- Job: hold a robot's battery from behind, and give the rear door's lower screw something to pull on. It comes off at each battery change.
- Datum: the robot's vertical axis, measured backward; heights are from the top of the base plate.
- Battery: 13 kg, 190 mm wide, rear face at 178 mm. A foam pad, 100 x 20 mm and 7 mm thick, goes between and should be squeezed to 5 mm.
- Base plate: ends in a tongue at 207 mm, 84 mm wide, with M5 threads at 198 mm, 20 mm each side.
- Door: its inner face is at 223 mm where the M4 screw comes through, 14 mm up on the centreline. It leans outward by 8 degrees as it rises, and the screw is square to it.
- Load: 260 N from the battery in a 2 g knock.
- Yearly need: 200.

One bent strip can do both jobs. A wall 30 mm high stands 183 mm behind the axis, which leaves the pad its 5 mm. The foot lies on the tongue with two 5.5 mm holes, and runs on past the tongue to a small tab that leans with the door.

The wall is 104 mm wide, to back the whole pad. Behind it the foot narrows to 48 mm, and the tab is only 16 mm wide, so a flat tab meets the door's hollow face with hardly any gap. It takes a self-clinching M4 nut, because 2 mm of steel is too thin for a good thread.

The knock acts at the pad's middle, about 17 mm above the middle of the foot's sheet. Across the screw holes that gives 260 × 17/53 = 83 MPa, which DC01 takes. The two bends face each other closely, so the second needs a gooseneck punch. Zinc plating follows.

The model, in build123d:

```python
"""Battery keeper. Presses the battery forward with a pad, and takes the door's lower screw. Its origin lies on the robot's axis."""

import math
from build123d import *

WALL = 3
SKIRT_Z, SKIRT_R = 27, 207
CREASE_Z = 187
CREASE_R = 230
CREASE_GAP = 1.5
RING_Z, RING_R = 303, 217
SKIRT_CONE = ((SKIRT_R, SKIRT_Z), (CREASE_R, CREASE_Z))
RING_CONE = ((CREASE_R, CREASE_Z + CREASE_GAP), (RING_R, RING_Z))
DOOR_BOLT_ZS = (140, 286)
DOOR_TAB = (16, 8)
CLEAR = {3: 3.4, 4: 4.5, 5: 5.5, 6: 6.6, 8: 9}  # clearance holes, ISO 273 medium
CLINCH = {3: (4.2, 6.3, 1.5), 4: (5.4, 7.9, 2)}  # self-clinching nuts: hole, body and its height
PLATE_Z = 120
PLATE_T = 6
PLATE_TOP = PLATE_Z + PLATE_T
BATTERY_X = -48
BATTERY_SIZE = (260, 190, 140)
BATTERY_BACK = BATTERY_X - BATTERY_SIZE[0] / 2
PAD_GAP = 5
COVER_T = 2
STOP_H = 30
KEEPER_W = 104
KEEPER_BOLT = (-198, 20)


def mirrored(x, y):
    """A point on the left, and its like on the right."""
    return [(x, y), (x, -y)]


def outline(*corners):
    """A polygon through corners (x, y), or (x, y, radius) where it is rounded."""
    with BuildSketch() as sketch:
        Polygon(*[corner[:2] for corner in corners], align=None)
        for x, y, radius in [corner for corner in corners if len(corner) == 3]:
            fillet(sketch.vertices().sort_by_distance((x, y, 0))[0], radius)
    return sketch.sketch


def beside(line, offset):
    """The line of corners that runs offset to the left of the given one."""
    ways = [(Vector(*b[:2]) - Vector(*a[:2])).normalized() for a, b in zip(line, line[1:])]
    moved = []
    for corner, before, after in zip(line, [ways[0], *ways], [*ways, ways[-1]]):
        mitre = (before + after) * (offset / (1 + before.dot(after)))
        inward = math.copysign(1, before.cross(after).Z)
        moved.append((corner[0] - mitre.Y, corner[1] + mitre.X, *[radius - inward * offset for radius in corner[2:]]))
    return moved


def strip(line, thickness):
    """The section of a sheet that lies to the left of the line."""
    return outline(*line, *reversed(beside(line, thickness)))


def bent(line, thickness):
    """The section of a sheet to the left of the line, with an inner radius of one thickness in every bend."""
    turns = [(Vector(*b) - Vector(*a)).cross(Vector(*c) - Vector(*b)).Z for a, b, c in zip(line, line[1:], line[2:])]
    return strip([line[0], *[(*b, thickness * (2 if turn > 0 else 1)) for b, turn in zip(line[1:], turns)], line[-1]], thickness)


def facing(origin, normal, across=None):
    """The place at origin whose z axis is the normal."""
    return Plane(origin=origin, x_dir=across, z_dir=normal).location


def radius_at(cone, height):
    (r0, z0), (r1, z1) = cone
    return r0 + (r1 - r0) * (height - z0) / (z1 - z0)


def on_wall(cone, bearing, height):
    """The place on a shell's outer face: x round the robot, y up the wall, z outward."""
    radius = radius_at(cone, height)
    return Rot(0, 0, bearing) * facing((radius, 0, height), (1, 0, radius - radius_at(cone, height + 1)), (0, 1, 0))


def behind(place, width):
    """Where a flat part of that width meets the hollow inner face of the shell."""
    return place * Pos(0, 0, -WALL - width ** 2 / (8 * math.hypot(place.position.X, place.position.Y)))


def level(points, height, turn=Location()):
    """Places at one height."""
    return [Pos(x, y, height) * turn for x, y in points]


def within(origin, places):
    """Places of the robot, as a piece that stands at origin has them."""
    return [origin.inverse() * place for place in places]


KEEPER_HOLES = mirrored(*KEEPER_BOLT)
KEEPER = Pos(0, 0, PLATE_TOP) * Rot(0, 0, 180)
DOOR_BOLTS = [on_wall(cone, 180, height) for cone, height in zip((SKIRT_CONE, RING_CONE), DOOR_BOLT_ZS)]
DOOR_SEATS = [behind(DOOR_BOLTS[0], DOOR_TAB[0]) * Pos(0, 0, WALL), behind(DOOR_BOLTS[1], DOOR_TAB[0])]  # the first is for the keeper's tab, which lies on the door's inner face; the second is for the door's upper screw, and isn't used here


def door_tab(seat, origin, height):
    """The radius and height, from origin, of the point at that height on the face of a tab that the door is screwed to."""
    face = Plane(origin.inverse() * seat)
    point = face.origin + face.y_dir * ((height - seat.position.Z) / face.y_dir.Z)
    return (point.X, point.Z)


back, tab = PAD_GAP - BATTERY_BACK, DOOR_TAB[0] / 2
heel, tip = (door_tab(DOOR_SEATS[0], KEEPER, height) for height in (PLATE_TOP, DOOR_BOLT_ZS[0] + DOOR_TAB[1]))
side = [(back, KEEPER_W / 2), (back + 10, KEEPER_W / 2), (heel[0] - 8, 3 * tab), (heel[0] - 8, tab), (tip[0] + 1, tab)]
with BuildPart() as keeper:
    extrude(Plane.XZ * bent([(back, STOP_H), (back, 0), heel, tip], COVER_T), KEEPER_W / 2, both=True)
    extrude(outline(*[(x, -y) for x, y in side], *reversed(side)), STOP_H, (0, 0, 1), mode=Mode.INTERSECT)
    with Locations(*within(KEEPER, level(KEEPER_HOLES, PLATE_TOP))):
        Hole(CLEAR[5] / 2, 5)
    with Locations(KEEPER.inverse() * DOOR_SEATS[0]):
        Hole(CLINCH[4][0] / 2, 5)

result = keeper.part
```
